A laboratory machine of 165 kg stands on a welded rectangular base. This member ties the base's front and rear rails together and carries the floor plate.

- Four in each base, two at the ends and two between; 400 a year. One piece should serve all four places.
- It fits between the rails' inner faces, 816 mm apart. The rails are 40 mm high, and all tops are flush.
- Measured from mid-length, the 4 mm floor plate is held on the centre line at -340 and 340 mm, through 4.5 mm holes.
- At the base's ends, a side panel is held to the outer face at -300, 0 and 300 mm, at mid-height, also through 4.5 mm holes.
- Panels come off for service, and nobody can reach inside the base once it is welded.
- Load: 600 N at mid-length.

I saw it from 40 x 40 x 4 mm square tube, cut square to 816 mm, so that it butts between the rails and its top lies flush with theirs.

The load gives 600 x 0.816 / 4 = 122 N m. On a section modulus of 5900 mm³, the rounded corners counted, that is 21 MPa, with a sag of about 0.27 mm. Strength would allow a thinner wall. The threads decide: 4 mm holds almost six pitches of M4, so the panels screw straight into the tube and no nut is needed where nobody can reach.

Two threads go in the top and three in one side. Turned end for end, the same piece faces its side threads left or right, and the top pattern still fits because it is symmetrical. In the two middle places the side threads stay empty, which costs less than a second part number. S235 welds readily, and the coat goes on with the finished base.

The part in CadQuery (millimetres):

```python
"""Cross tube."""

import cadquery as cq

CAB_HALF = 448
TUBE, TUBE_WALL = 40, 4  # base frame
DECK_SCREW_Y = (-340, 340)
SIDE_SCREW_Y = (-300, 0, 300)


def box_bar(w, h, r, length):
    """A bar along Y with rounded long edges, centred on the origin."""
    return cq.Workplane("XZ").rect(w, h).extrude(length / 2, both=True).edges("|Y").fillet(r)


def box_tube(w, h, wall, length):
    bore = box_bar(w - 2 * wall, h - 2 * wall, 1, length)
    return box_bar(w, h, wall + 1, length).cut(bore)


deck_screws = (
    cq.Workplane("XY", origin=(0, 0, TUBE / 2))
    .pushPoints([(0, y) for y in DECK_SCREW_Y])
    .circle(4 / 2)
    .extrude(-TUBE_WALL)
)
side_screws = (
    cq.Workplane("YZ", origin=(-TUBE / 2, 0, 0))
    .pushPoints([(y, 0) for y in SIDE_SCREW_Y])
    .circle(4 / 2)
    .extrude(TUBE_WALL)
)

tube = box_tube(TUBE, TUBE, TUBE_WALL, 2 * (CAB_HALF - TUBE)).cut(deck_screws).cut(side_screws)

result = tube
```
